Six of these arms carry the road wheels of a 280 kg tracked robot, 360 a year. Datum: the pivot on the track's middle plane, x rearward, y up.

A fixed 25 mm pin runs in two flanged bushes, 35 mm outside and 17 long, with 2.9 mm flanges. The faces that hold the arm sideways are 44 mm apart. A cap needs four M6 on a 56 mm circle; the joint is greased.

The wheel axle, at (126, −114), turns in two 20 × 47 × 14 bearings side by side. The twin wheels' discs are 62 mm apart, and the track's guide lugs come within 36 mm of the axle. The strut's fork, 16.6 mm wide inside, pins at (114, −54) through a 12 mm bush.

When the strut bottoms at 3 kN, the wheel carries 2.5 kN. Add 1.9 kN sideways at the ground, 78 mm below the axle, for a skidding turn.

Three bores in one plane, joined by a web, can be milled from plate. Aluminium 6061 keeps the unsprung weight down, and anodising protects it. Pivot and wheel bores are cut from the same side, so they stay parallel.

The web is 16 mm thick, because it must enter the strut's 16.6 mm fork. The sideways load sets its depth. At the edge of the pivot boss 1.9 kN act on a lever of about 182 mm. A web at least 50 mm deep then bends with about 160 MPa, below the yield of about 240.

Both bosses are 38 mm wide. At the pivot, with two flanges, that leaves 0.1 mm of play a side. At the wheel it holds 28 mm of bearings between a 5 mm lip and a circlip. That hub is 60 mm across: 6.5 mm of wall round the bearings, and 6 mm clear of the guide lugs.

The pivot boss is 80 mm across, to carry the cap's screws outside the bushes. A radial hole feeds grease between them.

The model, in build123d:

```python
"""Trailing arm."""

from math import acos, atan2, cos, degrees, dist, radians, sin, tan
from build123d import *

def polar(length, angle, start=(0, 0)):
    return start[0] + length * cos(radians(angle)), start[1] + length * sin(radians(angle))


def bolt_circle(diameter, count, first=0):
    return [polar(diameter / 2, first + 360 * k / count) for k in range(count)]


PITCH = {3: 0.5, 4: 0.7, 5: 0.8, 6: 1, 8: 1.25, 10: 1.5, 12: 1.75, 16: 2}  # ISO metric coarse
WHEEL_BEARING = (20, 47, 14)
CIRCLIP = {28: (29.4, 1.3, 1.2), 47: (49.5, 1.85, 1.75), 72: (75, 2.65, 2.5)}  # DIN 472: groove, its width, ring
M7 = 0.02
ARM_REACH = 126
ARM_DROP = 114
BOSS_W, WEB_W, PIVOT_BOSS_D, HUB_D = 38, 16, 80, 60
PIVOT_CAP = (80, 56, 6)
BUSH_D = 35
PIVOT_NIPPLE = 250
EYE_BUSH_D = 12
ARM_EYE = (114, -54)
ON_FLOOR = (Align.CENTER, Align.CENTER, Align.MIN)
HANGING = (Align.CENTER, Align.CENTER, Align.MAX)
X = Vector(1, 0, 0)
Z = Vector(0, 0, 1)


def level(z, up=True):
    return Plane((0, 0, z), X, Z if up else -Z)


def outline(*corners, mode=Mode.ADD):
    """Adds a polygon to the open sketch; a third number rounds its corner."""
    face = Face(Wire.make_polygon([c[:2] for c in corners]))
    for x, y, radius in (c for c in corners if len(c) == 3):
        face = face.fillet_2d(radius, [face.vertices().sort_by_distance((x, y, 0))[0]])
    add(face if face.normal_at().Z > 0 else -face, mode=mode)


def joined_arcs(arcs):
    """A closed chain of three-point arcs, with a straight line from each to the next."""
    return [edge for arc, following in zip(arcs, arcs[1:] + arcs[:1]) for edge in (Edge.make_three_point_arc(*arc), Edge.make_line(arc[2], following[0]))]


def link(a, a_radius, b, b_radius):
    """Adds two circles and their tangents to the open sketch."""
    along, open_by = degrees(atan2(b[1] - a[1], b[0] - a[0])), degrees(acos((a_radius - b_radius) / dist(a, b)))
    round_a = [polar(a_radius, along + t, a) for t in (open_by, 180, -open_by)]
    round_b = [polar(b_radius, along + t, b) for t in (-open_by, 0, open_by)]
    add(Face(Wire(joined_arcs([round_a, round_b]))))


def blend(sketch, radius):
    """Rounds every inside corner of the open sketch."""
    face = sketch.face()
    inside = [v for v in face.outer_wire().vertices() if sum(face.is_inside(polar(0.3, 10 * k + 3, (v.X, v.Y))) for k in range(36)) > 18]
    fillet(inside, radius)


def turned(*profile, on=Plane.XY, mode=Mode.ADD):
    """Revolves (diameter, height) corners about the plane's normal."""
    with BuildSketch(Plane(on.origin, on.x_dir, -on.y_dir)) as half:
        outline(*[(d / 2, *rest) for d, *rest in profile])
    revolve(half.sketch, Axis(on.origin, on.z_dir), mode=mode)


def rod(diameter, start, end, on=Plane.XY, mode=Mode.ADD):
    with Locations(on.offset(start)):
        Cylinder(diameter / 2, end - start, align=ON_FLOOR, mode=mode)


def holes(face, points, diameter, depth, pointed=False):
    """Holes that enter at the plane and go against its normal."""
    with Locations(*[face.location * Pos(*p) for p in points]):
        Cylinder(diameter / 2, depth, align=HANGING, mode=Mode.SUBTRACT)
        if pointed:
            with Locations((0, 0, -depth)):
                Cone(0, diameter / 2, diameter / 2 / tan(radians(59)), align=HANGING, mode=Mode.SUBTRACT)


def tap_drill(thread, pitch):
    return round(thread - pitch + 0.001, 1) if thread - pitch < 13 else round(2 * (thread - pitch)) / 2


def tapped(face, points, thread, depth):
    """Blind threads, drilled two pitches deeper."""
    holes(face, points, tap_drill(thread, PITCH[thread]), depth + 2 * PITCH[thread], pointed=True)
    holes(face, points, thread, depth)


def bearing_seat(centre, bearing, back, mouth):
    """A bore for two bearings side by side, between a lip and a circlip."""
    _, outside, width = bearing
    groove, groove_w, _ = CIRCLIP[outside]
    lip, seat = outside - 7, outside - M7
    turned((0, back), (lip, back), (lip, -width), (seat, -width), (seat, width), (groove, width), (groove, width + groove_w),
           (seat, width + groove_w), (seat, mouth - 0.5), (seat + 1, mouth), (0, mouth), on=Plane((*centre, 0), X, Z), mode=Mode.SUBTRACT)


PIVOT_NIPPLE_FACE = Plane((*polar(PIVOT_BOSS_D / 2, PIVOT_NIPPLE), 0), Z, X.rotate(Axis.Z, PIVOT_NIPPLE))


def pivot_boss():
    """Grease enters between the two bushes."""
    half = BOSS_W / 2
    rod(PIVOT_BOSS_D, -half, half)
    turned((0, -half), (BUSH_D + 1, -half), (BUSH_D, 0.5 - half), (BUSH_D, half - 0.5), (BUSH_D + 1, half), (0, half), mode=Mode.SUBTRACT)
    for face in (level(half), level(-half, up=False)):
        tapped(face, bolt_circle(PIVOT_CAP[1], 4), PIVOT_CAP[2], 11)
    rod(6, -8, 1, PIVOT_NIPPLE_FACE, Mode.SUBTRACT)
    holes(PIVOT_NIPPLE_FACE, [(0, 0)], tap_drill(6, PITCH[6]), PIVOT_BOSS_D / 2)


def wheel_hub(centre):
    rod(HUB_D, -BOSS_W / 2, BOSS_W / 2, Plane((*centre, 0), X, Z))
    bearing_seat(centre, WHEEL_BEARING, -BOSS_W / 2, BOSS_W / 2)


hub = (ARM_REACH, -ARM_DROP)
with BuildPart() as arm:
    with BuildSketch() as web:
        link((0, 0), 28, hub, 23)
        link(hub, 24, ARM_EYE, 11)
        link((hub[0] / 2, hub[1] / 2), 22, ARM_EYE, 11)
        Circle(PIVOT_BOSS_D / 2)
        with Locations(hub):
            Circle(HUB_D / 2)
        blend(web, 10)
    extrude(amount=WEB_W / 2, both=True)
    pivot_boss()
    wheel_hub(hub)
    holes(level(WEB_W / 2), [ARM_EYE], EYE_BUSH_D, WEB_W)

result = arm.part
```
